A light plastic centrifuge slides away when its front button is pressed with 4.2 N. Add at least 500 g low in its base, as two equal plates, one on the other; that makes 20,000 plates a year.

Datum: rotor axis at bench level, y to the rear, in mm. The plates rest on ribs at z 4.8. The tray's inner wall has radius 64 at the sides and reaches 98 to the front. A circuit board starts at y 10, so stay ahead of it. Leave the drain at (0, −76) open. The motor's terminals come down to z 16.7 at their lowest.

Two screw posts, 6.2 thick, stand at (±40, −16) and end at z 14.0; washers of 11 must clamp the plates and not the posts. Two pillars, 10.7 thick, pass through at (±24, −52). The weight should lie forward, because the open lid hangs out at the back. The air may be damp.

Steel gives the mass cheaply in a low space. Each plate is 4.76 mm mild steel with an area of 73 cm², so it weighs 73 × 0.476 × 7.85 = 273 g, and the pair 546 g.

The stack ends at z 14.3. That is 0.3 mm above the posts, so the washers clamp steel, and it stays 2.4 mm under the motor's terminals. But hot-rolled sheet may run 0.2 mm thin, and two such plates would end 0.1 mm below the posts and lie loose. So order the sheet at 4.7 to 5.1 mm: the stack then ends between z 14.2 and 15.0, always above the posts and at least 1.7 mm under the terminals.

The outline is a six-sided shape that narrows with the tray toward the front. It runs from y 6, clear of the board, to y −66, short of the drain, and puts the centre of mass about 27 mm ahead of the axis.

Holes of 6.6 mm fit the posts closely and locate the plates. Those round the pillars are 13 mm and only clear them. A compound die blanks and pierces the plate in one stroke. All the holes are wider than the sheet is thick, which a single plate of double thickness wouldn't allow. Zinc plating guards against damp.

The model, in FreeCAD:

```python
"""Ballast: one of two equal plates.

x and y are as in the brief, but z 0 is the plate's underside,
which lies 4.8 (lower plate) or 9.56 (upper plate) above the bench.
"""

import FreeCAD as App
import Part
from FreeCAD import Vector

CASE_SCREWS = [(-42, 28), (42, 28), (-24, -52), (24, -52)]
BALLAST_T = 4.76
BALLAST_SCREWS = [(-40, -16), (40, -16)]
BALLAST_OUTLINE, BALLAST_CORNER, BALLAST_HOLES = [(-62, 6), (-58, -24), (-39, -66), (39, -66), (58, -24), (62, 6)], 6, (6.6, 13)


def make_ballast():
    points = [Vector(x, y, 0) for x, y in BALLAST_OUTLINE]
    outline = Part.Face(Part.makePolygon(points + points[:1]))
    ballast = outline.extrude(Vector(0, 0, BALLAST_T))
    corners = [e for e in ballast.Edges if e.BoundBox.ZLength > BALLAST_T / 2]
    ballast = ballast.makeFillet(BALLAST_CORNER, corners)
    for spots, d in zip((BALLAST_SCREWS, CASE_SCREWS[2:]), BALLAST_HOLES):
        for x, y in spots:
            ballast = ballast.cut(Part.makeCylinder(d / 2, BALLAST_T, Vector(x, y, 0)))
    return ballast


result = make_ballast()
Part.show(result)
```
